Please design the piece that joins a wheel rim to a toy motor's shaft; two are needed for this year's single robot. Measure from the front face of the motor can, outward.

The steel shaft is 2 mm across, ends at 9 mm and has a straight knurl on its last 5 mm. A fixed boss, 6 mm across, stands round it up to 1.2 mm and must not be touched. The rim's inner face has to sit at 5.9 mm. Its hole is 6.3 mm round with two flats 4.9 mm apart, and its centre boss ends at 15.9 mm.

The wheel must neither slip round nor walk off. The motor gives up to 3 mN m, in both directions. A finger pressed on the robot loads the wheel with 12 N, square to the shaft, at 11.4 mm. Dry, indoor use.

The wheel's load acts 2.4 mm beyond the end of the shaft, so the hub has to carry it across. That is only 12 N x 2.4 mm = 29 N mm, easy for solid plastic. I print it in PETG, standing on its motor end.

It is 17.8 mm long and starts 0.4 mm clear of the motor's boss. The first 4.3 mm are round, 6 mm across. Beyond that, two flats 4.6 mm apart key the rim, and the step where they begin stops it at 5.9 mm. The hub stands 3.5 mm out of the rim's boss, so a blob of hot-melt glue can grip it there and keep the wheel on.

The shaft's seat is drilled after printing: 1.9 mm for the 2 mm knurled shaft, a press fit, and 7.4 mm deep, so the shaft bottoms and sets the position. A small countersink starts the shaft, and both ends are chamfered.

The model, in CadQuery:

```python
"""Hub. z = 0 is its motor end, 1.6 mm out from the front face of the motor can; +z points outward."""

import cadquery as cq

TRACK = 62
RIM_W = 11
HUB_D, HUB_L = 6, 17.8
HUB_FLATS, HUB_FLATS_L = 4.6, 13.5  # key the rim
HUB_BORE = 1.9  # pressed on the knurled 2 mm motor shaft
HUB_X = (TRACK - RIM_W) / 2 + HUB_FLATS_L - HUB_L  # its inner end
HUB_CHAMFER, HUB_MOUTH = 0.4, 0.3
MOTOR_X = 19.6  # from the middle of the robot to the can's front
SHAFT_OUT = 9
HUB_BORE_L = MOTOR_X + SHAFT_OUT - HUB_X  # the shaft bottoms in the hub, which stays 0.4 clear of the boss

hub = (
    cq.Workplane("XY")
    .circle(HUB_D / 2)
    .extrude(HUB_L)
    .edges("%CIRCLE")
    .chamfer(HUB_CHAMFER)
    .faces(">Z")
    .workplane()
    .pushPoints([(0, side * (HUB_FLATS + HUB_D) / 2) for side in (-1, 1)])
    .rect(HUB_D, HUB_D)
    .cutBlind(-HUB_FLATS_L)
    .faces("<Z")
    .workplane()
    .cskHole(HUB_BORE, HUB_BORE + 2 * HUB_MOUTH, 90, depth=HUB_BORE_L)
)

result = hub
```
